- Shows the ratings of a 630 kVA mining transformer for its whole life: voltages, currents, tappings, impedance, mass and serial number.
- Sits on the outside of the low-voltage end cover, a flat, upright steel plate at least 36 thick.
- Free area on the cover: 400 wide and 200 high, between the top of a cable box and the cover's bolt heads.
- The cover is a flameproof wall that holds 10 bar, so nothing may pierce it.
- The cover may reach 150 °C. The air is damp, and carries coal dust and at times methane.
- It bears no load beyond its own weight and the jolts of haulage.
- One for each transformer, 200 a year.

Damp air and methane decide the material. Brass C260 doesn't rust, so the text stays readable without paint. Aluminium is ruled out because a blow between it and rusty steel can throw a spark hot enough to light methane.

The plate is laser-cut from 2 mm sheet and tumbled to take off the burrs. At 200 x 120 mm it fits well inside the free area. The corners have a 4 mm radius.

A blank plate would show none of the ratings, so they are engraved 0.3 mm deep in the front, in eight lines that stay clear of the screw heads. The text is cut after tumbling so that its edges stay sharp. Serial number 0001 and the design's impedance of 4.2 % stand in the model as samples: each plate gets the number and the measured impedance of its own transformer.

Glue would age on a wall that may reach 150 °C, so the plate has four 4.5 mm holes for M4 screws, 8 mm in from its edges. Screws 8 mm long pass through the 2 mm plate and enter the cover by 6 mm. Blind threads are enough for that, and the wall stays closed.

The model, in build123d:

```python
"""Nameplate."""

from build123d import *

PLATE_W, PLATE_H, PLATE_T = 200, 120, 2  # nameplate
PLATE_EDGE = 8
CLEAR = {4: 4.5, 6: 6.6, 8: 9, 10: 11, 12: 13.5, 16: 17.5, 20: 21}
SIDES = (-1, 1)
PLATE_HOLES = [(s * (PLATE_W / 2 - PLATE_EDGE), t * (PLATE_H / 2 - PLATE_EDGE)) for s in SIDES for t in SIDES]
SERIAL, IMPEDANCE = "0001", 4.2  # samples: each plate gets its own transformer's number and measured impedance
RATINGS = [
    "TRANSFORMER 630 kVA 50 Hz",
    "HV 10000 V 36.4 A",
    "LV DELTA 693 V 525 A",
    "LV STAR 1200 V 303 A",
    "TAPS 1: 10500 V  2: 10000 V  3: 9500 V",
    f"IMPEDANCE {IMPEDANCE} %",
    "MASS 4500 kg",
    f"SERIAL No. {SERIAL}",
]
TEXT_X, TEXT_Y = -80, 42  # top left corner of the first line
TEXT_SIZE, TEXT_PITCH, TEXT_DEPTH = 8, 11, 0.3


def drill(plane, spots, d, depth=None):
    """Holes in the piece being built, through or to a depth under the plane."""
    with Locations(*[plane.location * Pos(u, v) for u, v in spots]):
        if depth:
            Cylinder(d / 2, depth, align=(Align.CENTER, Align.CENTER, Align.MAX), mode=Mode.SUBTRACT)
        else:
            Hole(d / 2)


with BuildPart() as part:
    with BuildSketch():
        RectangleRounded(PLATE_W, PLATE_H, PLATE_EDGE / 2)
    extrude(amount=PLATE_T)
    drill(Plane.XY, PLATE_HOLES, CLEAR[4])
    with BuildSketch(Plane.XY.offset(PLATE_T)):  # engraved after tumbling
        for k, line in enumerate(RATINGS):
            with Locations((TEXT_X, TEXT_Y - k * TEXT_PITCH)):
                Text(line, TEXT_SIZE, align=(Align.MIN, Align.MAX))
    extrude(amount=-TEXT_DEPTH, mode=Mode.SUBTRACT)

result = part.part
```
